We need one half of a small water tank for a toy's mist unit, 50,000 a year. The finished tank takes at least 20 ml and must pass a leak test. The other half has a flat rim on the middle plane, x = 0, with two locating holes, 1.7 mm wide and 2.5 mm deep, at d = 4.8, h = −4.3 and +37.7.

Depth d runs back from the floor the tank leans on; h is height from the outlet point (d = 39.2, h = 0). The outlet axis points back and 14° down. Measured inward along it, a silicone ring, 20 mm across, has its free back face at 7.2 mm and wants 0.8 mm of squeeze, about 66 N. A 7 × 15 mm wick starts at 5.8 mm, with a 6 mm spring behind it.

The filler point is d = 28.4, h = 58.5, its axis leaning back 22° from vertical. A 7.4 mm rubber plug enters, under a cover 1.9 mm thick.

Room: 10.9 mm to this side of the middle, narrowing to 10.7 mm at d = 30; d up to 33 at h = 24 and 31 at h = 40.

Twenty millilitres asks for 10 ml in this half. The outline encloses about 1,400 mm² inside its 1.5 mm wall, and the hollow is 9.1 mm deep: 12.7 ml, or about 12 after the ribs.

A glued seam would be slow and uncertain by hand, so the halves are welded by ultrasound. ABS welds and moulds well. This half carries the energy director, a ridge 0.6 mm wide and 0.4 mm high along the rim and both sides of the filler neck. Ribs and posts stop 0.3 mm below the rim, so only the ridge melts. Two 1.6 mm pegs line the halves up.

At the seam the outlet face lies 6.4 mm in from the outlet point, which squeezes the ring there by 0.8 mm. The draft leans the face back by 0.12 mm at the ring's sides and leaves only 0.68 mm there, so as drawn the half misses the 0.8 mm. Both halves must be moulded with 0.2 mm more on this face, and the trimming after the weld must cut it flat at 6.4 mm. Three ribs carry the wick and seat its spring. The neck has a 7 mm bore, so the plug is pinched by 0.2 mm all round. Both seats cross the seam and are trimmed after welding. The half draws straight from its mould, with 0.7° of draft.

CAD program (build123d, mm):

```python
"""Left tank. Its ridge is drawn as moulded, in the rim of the other half, into which the weld melts it.

Here x is d + 24, y is h + 166.5, and z runs from the middle plane into this half."""

from functools import cache
from math import copysign, cos, radians, sin, tan
from build123d import *

def slope(angle):
    return tan(radians(angle))


def polar(radius, angle, centre=(0, 0)):
    return centre[0] + radius * cos(radians(angle)), centre[1] + radius * sin(radians(angle))


def oblong(x0, y0, x1, y1):
    return [(x0, y0), (x1, y0), (x1, y1), (x0, y1)]


DRAFT = 0.7
SHUT_DRAFT = 4
SIDES = (1, -1)
PACK_Y = 24
PACK_WALL = 1.9
OUTLET = (63.2, 166.5)
OUTLET_TILT = 14
FILLER = (52.4, 225)
FILLER_TILT = 22
TANK_W, TANK_WALL, TANK_NECK_D, TANK_NECK_L, TANK_BORE = 10.6, 1.5, 10.4, 19, 7
RIDGE_W, RIDGE_H, RIDGE_FLANK, WELD_RELIEF = 0.6, 0.4, 30, 0.3  # the energy director; ribs and bosses stay clear of the weld
PIEZO_T = 0.8
SEAL_T = 3.6
SEAL_FRONT = -3.6
SEAL_SQUEEZE = 0.8
WICK_D = 7
WICK_L = 15
WICK_SPRING_L = 6
SUB = Mode.SUBTRACT


def grown(points, by):
    """A closed outline moved outward."""
    ring = [Vector(*p) for p in points]
    turn = copysign(1, sum(a.cross(b).Z for a, b in zip(ring, ring[1:] + ring[:1])))
    normals = [(b - a).normalized().cross(Vector(0, 0, turn)) for a, b in zip(ring, ring[1:] + ring[:1])]
    return [tuple(p + (m + n) * (by / max(1 + m.dot(n), 0.3)))[:2] for p, m, n in zip(ring, normals[-1:] + normals, normals)]


def outline(points, z=0, r=0, smooth=False, halved=False):
    """A closed wire through the points: a polygon, with corners of radius r, or one smooth curve, whole or in two halves."""
    points = [Vector(x, y, z) for x, y in points]
    if smooth:
        curve = Edge.make_spline(points, periodic=True)
        return Wire([curve.trim(0, 0.5), curve.trim(0.5, 1)] if halved else [curve])
    wire = Wire.make_polygon(points)
    return Face(wire).fillet_2d(r, Face(wire).vertices()).outer_wire() if r else wire


def prism(points, z0, z1, draft=DRAFT, **style):
    """The outline at z0, growing by its draft toward z1; a negative draft narrows it."""
    if not draft:
        return Solid.extrude(Face(outline(points, z0, **style)), (0, 0, z1 - z0))
    return Solid.make_loft([outline(points, z0, **style), outline(grown(points, abs(z1 - z0) * slope(draft)), z1, **style)], ruled=True)


def post(d, z0, z1, at=(0, 0), draft=DRAFT):
    """A round post or hole, d across at z0, growing by its draft toward z1."""
    high, foot = abs(z1 - z0), Plane((*at, z0), x_dir=(0, 1, 0), z_dir=(0, 0, z1 - z0))
    return Solid.make_cone(d / 2, d / 2 + high * slope(draft), high, foot) if draft else Solid.make_cylinder(d / 2, high, foot)


def rod(d, start, end):
    way = Vector(end) - Vector(start)
    return Solid.make_cylinder(d / 2, way.length, Plane(start, z_dir=way))


def leaning(opening, top, way):
    """Leans the outer end of an opening in the rim of a shell, so that the core which rises into it shuts on the cavity at an angle."""
    return opening.split(Plane(top, z_dir=Vector(way) + Vector(0, 0, slope(SHUT_DRAFT))), Keep.BOTTOM)


def notch(d, inside, outside):
    """A round opening in the rim of a shell."""
    start, end = Vector(*inside), Vector(*outside)
    way = (end - start).normalized()
    return leaning(rod(d, start, end + way * d), end + Vector(0, 0, d / 2), way)


def peg(d, z0, z1, at=(0, 0), draft=0):
    """A peg from z0 to z1 with a lead-in chamfer."""
    pin = post(d, z0, z1, at, -draft)
    return pin.chamfer(0.3, None, pin.edges().filter_by(GeomType.CIRCLE).sort_by(Axis.Z, reverse=z1 > z0)[:1])


def tank_point(origin, tilt, along, across):
    return polar(across, tilt + 90, polar(along, tilt, origin))


def tank_outline():
    face = [tank_point(OUTLET, -OUTLET_TILT, SEAL_FRONT - SEAL_T + SEAL_SQUEEZE, across) for across in (-11.4, 11.4)]
    return [(PACK_Y + 0.05, face[0][1] + 0.6), *face, (54.6, 190), (52.4, 206), (38, 211), (PACK_Y + 0.05, 208)]


def tank_pegs():
    return [grown(tank_outline(), -4.7)[k] for k in (0, -1)]


def tank_axis(origin, tilt, d, start, end, shape=rod):
    return shape(d, (*tank_point(origin, tilt, start, 0), 0), (*tank_point(origin, tilt, end, 0), 0))


def tank_notches():
    seat = SEAL_FRONT - SEAL_T / 2 - PIEZO_T / 2 - WICK_L - WICK_SPRING_L
    return [tank_axis(FILLER, 90 - FILLER_TILT, TANK_BORE, -21, 0, notch), tank_axis(OUTLET, -OUTLET_TILT, WICK_D + 0.3, seat, SEAL_FRONT - 2, notch)]


def energy_director():
    """A ridge along the middle of the tank's rim and up both sides of its neck."""
    with BuildPart() as ridge:
        add(prism(grown(tank_outline(), (RIDGE_W - TANK_WALL) / 2), 0, -RIDGE_H, -RIDGE_FLANK, r=1.3))
        add(prism(grown(tank_outline(), (-RIDGE_W - TANK_WALL) / 2), 0, -RIDGE_H, RIDGE_FLANK, r=1.3), mode=SUB)
        for across in (side * (TANK_BORE + TANK_NECK_D) / 4 for side in SIDES):
            strip = oblong(-TANK_NECK_L, across - RIDGE_W / 2, -PACK_WALL - 0.2, across + RIDGE_W / 2)
            add(prism([tank_point(FILLER, 90 - FILLER_TILT, *corner) for corner in strip], 0, -RIDGE_H, -RIDGE_FLANK))
    return ridge.part


@cache
def tank_half(ridge):
    """One half of the tank, which holds about 24 ml when welded. Pegs locate the halves for the ultrasonic weld; then the seal's face and the filler are trimmed and the tank is leak-tested."""
    seat = SEAL_FRONT - SEAL_T / 2 - PIEZO_T / 2 - WICK_L - WICK_SPRING_L
    pegs = tank_pegs()
    with BuildPart() as room:
        add(prism(grown(tank_outline(), -TANK_WALL), -1, TANK_W - TANK_WALL, -DRAFT, r=1))
        fillet(room.faces().sort_by(Axis.Z)[-1].edges(), TANK_WALL / 2)
        for along in (seat - 1.2, seat + 3, seat + 11):  # ribs that carry the wick and seat its spring
            add(prism([tank_point(OUTLET, -OUTLET_TILT, along + a, b) for a, b in oblong(0, -5, 1.2, 5)], WELD_RELIEF, TANK_W), mode=SUB)
        add([post(3.4, WELD_RELIEF, TANK_W, at) for at in pegs], mode=SUB)
    with BuildPart() as tank:
        add(prism(tank_outline(), 0, TANK_W, -DRAFT, r=2))
        with BuildPart(mode=Mode.PRIVATE) as neck:
            add(tank_axis(FILLER, 90 - FILLER_TILT, TANK_NECK_D, -PACK_WALL - 0.15, -TANK_NECK_L))
            split(bisect_by=Plane.XY)
        add(neck.part)
        add(room.part, mode=SUB)
        if ridge:
            add(energy_director())
        add(tank_notches(), mode=SUB)
        add([peg(1.6, WELD_RELIEF, -2, at) for at in pegs] if ridge else [post(1.7, 0, 2.5, at, 0) for at in pegs], mode=Mode.ADD if ridge else SUB)
    return tank.part


result = tank_half(True)
```
